On a robot arm, this part leads ten cables, a 20 mm bundle bent no tighter than 28 mm, from the fixed shoulder tower to the shoulder axis, about which the lower arm swings 240°; 300 are needed a year, for paint mist at 5 to 40 °C. Measured outward from the arm's middle plane, the tower's port face lies at 142 mm, its centre 166 mm behind and 86 mm below the axis, with a 36 mm opening, a 44 mm pilot bore 5 mm deep and four M6 threads on a 56 mm circle at 45°. The arm's hub face lies at 90 mm, and its seal runs on a hardened ring (90 bore, 100 outside, 26 long) that this part carries inward from 92 mm; behind the seal, from 78 to 72 mm, a plastic guide ring of 100.25 mm bore in the arm centres that hardened ring within 0.2 mm; a lid closes the outer side, and a bar on two M4 screws 36 mm apart squeezes a 24 mm rubber block round the bundle to 21.4 mm.

The bundle has to be laid in from outside and clamped, so the duct is an open tray, 43 mm deep, with a hollow hub on its back. A356 cast in sand over a core gives tray and hub in one piece at 300 a year. The tray's walls are 6 mm and the hub's 7 to 8 mm; the floor is 10 mm where it is milled round the port and 13 mm where its back stays as cast, with 1.5° of draft.

The hub ends at 92 mm, 2 mm clear of the turning arm. From there a spigot of 90.1 mm carries the hardened ring with 0.1 mm of shrink; warmed by 150 K, the ring grows 0.15 mm and slips on. The spigot's bore of about 76 mm leaves the bundle free to twist.

At the port, a 43.95 mm pilot 4 mm long centres that end of the duct, and four M6 screws enter from inside the tray. Their 6.6 mm holes leave 0.3 mm of play at 28 mm from the pilot's middle, which is 2 mm at the shoulder axis, 187 mm away; so the screws are tightened only once the spigot stands in the arm's guide ring. Two posts and a saddle, cast on the floor between port and axis, take the clamp. Six M4 threads round the rim hold the lid.

The part in CadQuery (millimetres):

```python
"""Shoulder duct. The origin lies on the shoulder axis (x), in the arm's middle plane; outward is -x, rearward +y, up +z."""

import math
import cadquery as cq


def grown(shape, by):
    return [(u, v, r + by) for u, v, r in shape]


def polar(r, angle, centre=(0, 0)):
    return centre[0] + r * math.cos(math.radians(angle)), centre[1] + r * math.sin(math.radians(angle))


def ring(pcd, count, first=0, centre=(0, 0)):
    return [polar(pcd / 2, first + 360 * k / count, centre) for k in range(count)]


SHOULDER_REACH, SHOULDER_HEIGHT = 180, 340
J2 = (-SHOULDER_REACH, SHOULDER_HEIGHT)  # y, z on the turret
DRAFT, STOCK, FIT, LEAD, OVER = 1.5, 3, 0.05, 0.5, 1  # degrees; machining stock; play of a pilot; lead-in; a cut's overrun
PITCH = {4: 0.7}
TAP_DRILL = {4: 3.3}
CLEARANCE = {6: 6.6}
COUNTERBORE = {6: 11}
PORT_AT, PORT_FACE, PORT_D, PORT_PILOT, PORT_PCD = (-14, 254), -142, 36, 44, 56
DUCT_WALL = 6
DUCT_FLOOR = 10
DUCT_PORT = (PORT_AT[0] - J2[0], PORT_AT[1] - J2[1])
SHOULDER_DUCT = [(0, 0, 68), (*DUCT_PORT, 43), (197, -54, 12), (186, -2, -40)]
SHOULDER_RIM, SHOULDER_COLLAR, SHOULDER_EAR = -195, -108, (142, -17)
SHOULDER_BOLTS = [*(polar(57, a) for a in (90, 170, 250)), (112, -99), (197, -55), SHOULDER_EAR]
CLAMP_SPAN = 36
CLAMP_WINDOW = 21.4
DUCT_HARNESS = 18
SHOULDER_CLAMP = ((92, -47), 63)
J2_BOSS = (144, -90)
J2_SEAL = (100, 120, 12)
SLEEVE_WALL, SLEEVE_LENGTH, SLEEVE_TIGHT, HUB_GAP = 5, 26, 0.1, 2  # each seal runs, packed with grease, on a hardened ring shrunk onto the duct's spigot


def corners(shape):
    """For each circle of an outline: where its arc begins, its middle and its end."""
    normals = [math.atan2(v1 - v0, u1 - u0) - math.acos((r0 - r1) / math.hypot(u1 - u0, v1 - v0))
               for (u0, v0, r0), (u1, v1, r1) in zip(shape, [*shape[1:], shape[0]])]
    arcs = []
    for k, (u, v, r) in enumerate(shape):
        start, end = normals[k - 1], normals[k]
        sweep = (end - start) % math.tau if r > 0 else -((start - end) % math.tau)
        arcs.append([polar(r, math.degrees(start + sweep * share), (u, v)) for share in (0, 0.5, 1)])
    return arcs


def prism(shape, start, end, taper=0):
    """An outline extruded along x from start to end, with draft."""
    arcs = corners(shape)
    sketch = cq.Workplane("YZ", origin=(start, 0, 0)).moveTo(*arcs[0][0]).threePointArc(*arcs[0][1:])
    for begin, middle, finish in arcs[1:]:
        sketch = sketch.lineTo(*begin).threePointArc(middle, finish)
    return sketch.close().extrude(end - start, taper=taper)


def discs(points, d, start, end, taper=0):
    """Round bosses or holes along x, d across at start."""
    return cq.Workplane("YZ", origin=(start, 0, 0)).pushPoints(points).circle(d / 2).extrude(end - start, taper=taper)


def tapped(at, points, size, depth):
    """Blind threaded holes that are open toward -x."""
    return discs(points, size, at, at + depth).union(
        discs(points, TAP_DRILL[size], at, at + depth + 3 * PITCH[size]))


def spigot(at, d, depth, width, lead=LEAD, centre=(0, 0)):
    """The shoulder that is cut round a round pilot with a lead-in."""
    r, floor = d / 2, at - depth
    return (
        cq.Workplane("XY", origin=(0, *centre))
        .polyline([(at, r - lead), (at - lead, r), (floor, r), (floor, r + width), (at, r + width)])
        .close()
        .revolve(360, (0, 0, 0), (1, 0, 0))
    )


AXIS = [(0, 0)]
FLOOR = PORT_FACE - DUCT_FLOOR
HUB_D = 2 * SHOULDER_DUCT[0][2] - 3
HUB_END = J2_BOSS[1] + 1
HUB_FLOOR = J2_BOSS[1] - HUB_GAP - DUCT_FLOOR
# The diameter of a duct's spigot under its wear sleeve, and where it ends.
SPIGOT_D, SPIGOT_END = J2_SEAL[0] - 2 * SLEEVE_WALL, J2_BOSS[1] - HUB_GAP + SLEEVE_LENGTH

# A cable clamp's seat: a saddle between two posts that rise from a wall.
SHOULDER_HARNESS = FLOOR - DUCT_HARNESS
CLAMP_POINTS = [polar(CLAMP_SPAN / 2, SHOULDER_CLAMP[1] + turn, SHOULDER_CLAMP[0]) for turn in (0, 180)]
CLAMP_TOP = SHOULDER_HARNESS - CLAMP_WINDOW / 2

# A duct is an open tray with a hollow hub that reaches into the lower arm's seal.
skin = (
    prism(SHOULDER_DUCT, SHOULDER_RIM - STOCK, PORT_FACE + STOCK, DRAFT)
    .faces(">X").edges().fillet(3)
    .union(discs([SHOULDER_EAR], 18, SHOULDER_RIM - STOCK, SHOULDER_RIM + 16, DRAFT).faces(">X").edges().fillet(4))
    .union(discs(AXIS, HUB_D, FLOOR, SHOULDER_COLLAR, DRAFT))
    .union(discs(AXIS, HUB_D - 4, SHOULDER_COLLAR, HUB_END, DRAFT))
    .union(discs(AXIS, SPIGOT_D + 2 * STOCK, HUB_END, SPIGOT_END + STOCK, DRAFT))
    .union(discs([DUCT_PORT], PORT_PILOT + 2 * STOCK, PORT_FACE, PORT_FACE + 4 + STOCK, DRAFT))
)

room = (
    prism(grown(SHOULDER_DUCT, -DUCT_WALL), SHOULDER_RIM - STOCK, FLOOR, DRAFT)
    .faces(">X").edges().fillet(3)
    .union(discs(AXIS, HUB_D - 2 * DUCT_WALL - 4, FLOOR - 5, HUB_FLOOR, DRAFT).faces(">X").edges().fillet(4))
    .cut(discs(SHOULDER_BOLTS, 16, SHOULDER_RIM - STOCK, PORT_FACE, -DRAFT))
    .cut(discs(CLAMP_POINTS, 11, CLAMP_TOP - 2, PORT_FACE, -DRAFT))
    .cut(prism([(*point, 4) for point in CLAMP_POINTS], SHOULDER_HARNESS + CLAMP_WINDOW / 2, PORT_FACE, -DRAFT))
    .union(discs(AXIS, SPIGOT_D - 12, HUB_FLOOR - 5, SPIGOT_END + STOCK, DRAFT))
    .union(discs([DUCT_PORT], PORT_D, FLOOR - 5, PORT_FACE + 10, DRAFT))
)

casting = skin.cut(room)

# The open side: rim, lid screws, clamp seat and port screws.
PORT_SCREWS = ring(PORT_PCD, 4, 45, DUCT_PORT)
duct = (
    casting
    .cut(prism(grown(SHOULDER_DUCT[:2], 40), SHOULDER_RIM - 4 * STOCK, SHOULDER_RIM))
    .cut(tapped(SHOULDER_RIM, SHOULDER_BOLTS, 4, 10))
    .cut(discs(CLAMP_POINTS, 14, CLAMP_TOP - 2, CLAMP_TOP))
    .cut(tapped(CLAMP_TOP, CLAMP_POINTS, 4, 10))
    .cut(discs(PORT_SCREWS, COUNTERBORE[6], FLOOR - 1, FLOOR + 1))
    .cut(discs(PORT_SCREWS, CLEARANCE[6], FLOOR - 1, PORT_FACE + STOCK + OVER))
)

# The back: the hub's spigot and the port's pilot.
duct = (
    duct
    .cut(discs(AXIS, SPIGOT_D + 10, SPIGOT_END, SPIGOT_END + 4 * STOCK))
    .cut(spigot(SPIGOT_END, SPIGOT_D + SLEEVE_TIGHT, SLEEVE_LENGTH, 29, 1))
    .cut(discs([DUCT_PORT], PORT_PILOT + 14, PORT_FACE + 4, PORT_FACE + 4 + STOCK))
    .cut(spigot(PORT_FACE + 4, PORT_PILOT - FIT, 4, 54, centre=DUCT_PORT))
)

result = duct
```
